A video aerial stands on a light mast at the back of a robot, and the mast needs a foot that it can be pulled out of for transport. The mast is an aluminium tube, 28 mm outside with a 2 mm wall. It stands on the top bar of the rear rack, a steel tube 40 mm wide and 25 mm high with 2 mm walls and corners rounded to 2 mm outside, in S235. The mast's axis is on the middle of the bar's width and 36 mm from its end.

Mast and aerial weigh 0.6 kg, with their centre 335 mm above the bar and the top at 522 mm. Allow for 3 g sideways on rough ground. The aerial shouldn't wobble visibly. Rain and mud, painted after assembly, 30 a year.

The bar is thin steel, so a steel socket welded round its foot is simpler than anything bolted through 2 mm walls. It is turned from S235, like the bar. At 38 mm across it leaves 1 mm of the bar on each side. That lies on the rounded corners, for the flat is only 36 mm wide, so there the weld fills the groove between socket and corner. A throat of 1 mm all round, but for the drain notch, is enough: the 6 N m below put 6 MPa on it.

Wobble sets the length. The bore is 28.2 mm, so the tube has 0.2 mm of play; over 88 mm that lets the top move 522 × 0.2 / 88 = 1.2 mm. A socket half as long would double it. The play is that of a bare bore: 0.1 mm of paint on its wall would take up all of it, so the thread and the whole length of the bore are plugged for painting, and the bore is greased afterwards.

Strength isn't in question: 0.6 kg at 3 g and 335 mm gives 6 N m.

One M5 thread, 15 mm below the mouth, takes a set screw that stops the mast turning or jumping out. The wall is 4.9 mm there, enough for six turns of thread.

The weld closes the socket's foot on the bar, so in a plain socket rain that runs down the mast would stand in the bore, and could rust or freeze the tube fast. A notch 5 mm wide and 4 mm high through the wall at its foot, below the set screw, drains it. The notch faces the side of the bar, so that the water runs off over the edge, and the weld must leave it open.

The model, in OpenSCAD:

```openscad
// Mast socket.

$fn = 96;

LEAD_IN = 0.5;
MAST_SOCKET = [38, 88];
LOWER_MAST = [28, 258];
MAST_DRAIN = [5, 4];  // the notch's width and height; the weld leaves it open
eps = 0.01;

d = MAST_SOCKET[0];
length = MAST_SOCKET[1];
bore = LOWER_MAST[0] + 0.2;
wide = MAST_DRAIN[0];
high = MAST_DRAIN[1];

// A turned tube, chamfered at all four rims.
module tube(d, bore, length, edge = LEAD_IN) {
    rotate_extrude()
        polygon([
            [bore / 2 + edge, 0],
            [d / 2 - edge, 0],
            [d / 2, edge],
            [d / 2, length - edge],
            [d / 2 - edge, length],
            [bore / 2 + edge, length],
            [bore / 2, length - edge],
            [bore / 2, edge]
        ]);
}

// A tapped hole's cutter, going down from the origin.
module tap(m, depth) {
    translate([0, 0, -depth])
        cylinder(d = m, h = depth + eps);
}

difference() {
    tube(d, bore, length);

    translate([d / 2, 0, length - 15])
        rotate([0, 90, 0])
            tap(5, 6);

    // below the set screw
    translate([0, -wide / 2, -eps])
        cube([d, wide, high + eps]);
}
```
